The shelf under a serving robot's upper tray also holds up the whole tray rack. Datum: the robot's centre plane for x, the wheel axle for y (forward is negative), and the shelf's underside.

It rests on four M6 threaded posts at (±188, -249) and (±186, -294), which may be off by 3 mm sideways. Two stainless side frames, 3 mm thick, run from y = -310 to -150. Their inner faces are 237 mm from the centre, leaning 2° inward toward the top, and they are joined to the shelf for good. Each hangs 50 N on it, lower tray included.

The upper tray has a 475 x 345 mm rim, centred at y = -260, and brings 60 N with its food. It stands on four 16 mm rubber feet near its corners. Four 5 mm pins under it, at (±190, -160) and (±190, -360), must find their places without looking.

Food spills and daily wiping; 300 a year.

Spills and wiping call for stainless 304, and the frames can be welded to it. A flat sheet does the job, so it is laser-cut, 3 mm thick, and polished.

Each frame pulls with 50 N about 50 mm outside the posts, or 2.5 N m. Even if only a strip as wide as the 160 mm edge carried it, less two slots, that would be 12 MPa.

The middle part reaches from y = -390 to -110 and 212 mm to each side, so that the rubber feet stand under the tray's corners. From there the outline tapers to the 160 mm between the frames' ends. A 330 x 232 mm opening takes out 1.8 kg, which would otherwise hang far out in front of the robot.

The post holes are slots of 13 x 7.5 mm, lying sideways: an M6 screw can shift 3.5 mm each way. The pins get 10 mm holes, twice their own width, so a tray drops in blind.

CAD program (CadQuery, mm):

```python
"""Upper shelf."""

import math
import cadquery as cq


def corners(x, y):
    return [(-x, -y), (x, -y), (x, y), (-x, y)]


SIDES = (1, -1)  # left, right
BODY_Y = 55  # axis of waist, neck and mast, behind the wheels' axle
ARM_X, ARM_YAW = 216, 3  # parting plane at the shoulder, and its turn toward the hands
TUBE_WALL = 2
CORE = 20
CORE_X = -12
HAND_Z = 925
HAND_BOLTS = (-250, -295)
HAND_POST = 30
HAND_POST_Z = HAND_Z - CORE / 2 + TUBE_WALL
RACK_T, RACK_Z, RACK_X, RACK_Y, SPLAY = 3, 674, 250, -240, 2
SIDE_HIGH = (-70, 90)
UPPER_Y = -260
SHELF_Z, SHELF_SLOT = HAND_POST_Z + HAND_POST, (13, 7.5)
SHELF_FRONT, SHELF_BACK, SHELF_END = -390, -110, 212
TRAY_PIN_HOLE = 10
UPPER_PINS = [(x, UPPER_Y + y) for x, y in corners(190, 100)]

ARMS = [cq.Location((s * ARM_X, BODY_Y, 0), (0, 0, 1), -s * ARM_YAW) for s in SIDES]
HAND_POINTS = [arm * cq.Location((s * CORE_X, y - BODY_Y, 0)) for arm, s in zip(ARMS, SIDES) for y in HAND_BOLTS]


def flat(point):
    return point.toTuple()[0][:2]


def between_frames(z):
    """Half the width between the side frames at that height."""
    return RACK_X - RACK_T - (z - RACK_Z) * math.tan(math.radians(SPLAY)) - 0.02


half, front, back = between_frames(SHELF_Z + RACK_T), RACK_Y + SIDE_HIGH[0], RACK_Y + SIDE_HIGH[1]
edge = [(SHELF_END, SHELF_FRONT), (half, front), (half, back), (SHELF_END, SHELF_BACK)]
window = (
    cq.Workplane("XY", origin=(0, (SHELF_FRONT + SHELF_BACK) / 2, 0))
    .rect(330, SHELF_BACK - SHELF_FRONT - 48)
    .extrude(RACK_T)
    .edges("|Z")
    .fillet(40)
)
shelf = (
    cq.Workplane("XY")
    .polyline(edge + [(-x, y) for x, y in edge[::-1]])
    .close()
    .extrude(RACK_T)
    .edges("|Z")
    .edges("<Y or >Y")
    .fillet(10)
    .cut(window)
    .pushPoints([flat(point) for point in HAND_POINTS])
    .slot2D(*SHELF_SLOT)
    .cutBlind(RACK_T)
    .pushPoints(UPPER_PINS)
    .circle(TRAY_PIN_HOLE / 2)
    .cutBlind(RACK_T)
)

result = shelf
```
